A small ornamental bird stands on one leg beside a pool and dips its beak, again and again, as part of a clockwork scene under glass. The leg is 4 mm thick and upright; a 2 mm pin, 20 mm long, crosses it level from side to side and is the bird's pivot, and the leg ends 2.4 mm above the pin's axis. A 1.2 mm push rod stands 11 mm behind the leg's axis, and its tip moves between 0.2 and 6.1 mm above the pivot. The bird must tip 30°, head down when the rod is up, and return by its own weight. It should be no longer than 100 mm from beak to tail, and leg, pin and rod should hardly show. We build 24 a year.

Feathers in relief, an inner slot and only 24 a year suit resin printing: the detail comes out of the machine, and paint finishes it.

The bird is about 88 mm from beak to tail. Most of its body and all of its tail lie behind the pivot, so it sinks back onto the rod unaided.

A 4.6 mm slot in the belly straddles the leg with 0.3 mm a side. It widens toward the rear, because the rod, like the leg, leans that way inside the bird as the head rises. The slot's roof is the face that the rod lifts. It slopes 15°, half the swing, so the rod meets it at equal and opposite slopes at the two ends: 2 × 11 × tan 15° = 5.9 mm of lift.

The roof passes 3.2 mm from the pivot. The leg's top comes nearest to it at the two ends of the swing, where its corner reaches 2 × sin 15° + 2.4 × cos 15° = 2.84 mm toward the roof. The bird hangs 0.12 mm low on its pin, so 0.24 mm is left and it clears throughout the swing. The pivot hole is 2.25 mm, loose enough to swing freely after painting.

CAD program (CadQuery, mm):

```python
"""Dipping bird. Faces +x with its head down; the origin is its pivot."""

import math
import cadquery as cq

DIP_SWING = 30


def eased(rows, steps):
    """Rows filled in along a smooth curve through the given ones."""
    ends = [[2 * a - b for a, b in zip(rows[0], rows[1])], *rows, [2 * a - b for a, b in zip(rows[-1], rows[-2])]]
    out = []
    for four in zip(ends, ends[1:], ends[2:], ends[3:]):
        for t in (k / steps for k in range(steps)):
            out.append([b + t * (c - a + t * (2 * a - 5 * b + 4 * c - d + t * (3 * (b - c) + d - a))) / 2 for a, b, c, d in zip(*four)])
    return out + [list(rows[-1])]


def ring_through(points):
    return cq.Wire.assembleEdges([cq.Edge.makeSpline(points, periodic=True, parameters=list(range(len(points) + 1)))])


def limb(rows, across=(0, 1, 0), steps=2, ribs=(0, 0)):
    """A loft of oval sections along a curve. Rows: x, y, z, half width, half size along across. Ribs: number and height of flutes."""
    rows = eased(rows, steps)
    count = max(8, 4 * ribs[0])
    rings = []
    for k, (*at, wide, high) in enumerate(rows):
        heading = (cq.Vector(*rows[min(k + 1, len(rows) - 1)][:3]) - cq.Vector(*rows[max(k - 1, 0)][:3])).normalized()
        side = heading.cross(cq.Vector(*across)).normalized()
        up = side.cross(heading)
        turns = [2 * math.pi * i / count for i in range(count)]
        rings.append(ring_through([cq.Vector(*at) + (up * (high * math.cos(t)) + side * (wide * math.sin(t))) * (1 + ribs[1] * math.cos(ribs[0] * t)) for t in turns]))
    return cq.Solid.makeLoft(rings)


PLUMAGE, QUILLS = (14, 0.035), (8, 0.1)  # number and height of the feathers' ridges on a body and on a folded wing


def eyes(x, y, z, r=1.1):
    return cq.Workplane("XY", origin=(x, 0, z)).pushPoints([(0, -y), (0, y)]).sphere(r)


DIP_ROOF = 3.2
DIP_SLOT = 4.6
DIP_PIN_D = 2


def dip_roof(x):
    """Height above the pivot of the face in the bird that the rod lifts."""
    lean = math.radians(DIP_SWING / 2)
    return DIP_ROOF / math.cos(lean) - x * math.tan(lean)


body = limb([(-29, 0, 17, 2.4, 3.4), (-21, 0, 10, 8.5, 8), (-10, 0, 3, 13, 12), (1, 0, -0.5, 12, 11.5), (9.5, 0, -2.5, 8.6, 8.6),
             (15.5, 0, -4.5, 6.6, 6.6), (20, 0, -7.5, 3, 3), (24, 0, -11, 0.7, 0.7)], ribs=PLUMAGE)
wings = [limb([(5, s * 8, 1, 2, 1.2), (-1, s * 10.4, 2.5, 7, 2.6), (-11, s * 10.4, 6, 7.5, 2.8), (-20, s * 7.4, 11.5, 4.5, 2.2), (-28, s * 4.4, 18, 1, 0.9)], ribs=QUILLS) for s in (-1, 1)]
tail = [limb([(-25, -0.8, 14, 2, 2.4), (-34, -1.4, 23, 1.8, 3), (-42, -2, 30, 1.3, 2.4), (-50, -2.6, 37, 0.6, 0.9)]),
        limb([(-26, 1, 13.6, 1.5, 2), (-35, 2.2, 21.5, 1.3, 2.6), (-42, 3.2, 26, 1.1, 2.2), (-49, 4, 29, 0.6, 0.9)])]

slot = (
    cq.Workplane("XZ")
    .polyline([(3.5, dip_roof(3.5)), (-15, dip_roof(-15)), (-30, -18), (3.5, -18)])
    .close()
    .extrude(DIP_SLOT / 2, both=True)
)
pin_hole = cq.Workplane("XZ").circle((DIP_PIN_D + 0.25) / 2).extrude(20, both=True)

bird = (
    cq.Workplane(obj=body)
    .union(cq.Workplane("XY").newObject(wings))
    .union(cq.Workplane("XY").newObject(tail))
    .union(eyes(16.5, 5.2, -3))
    .cut(slot)
    .cut(pin_hole)
)

result = bird
```
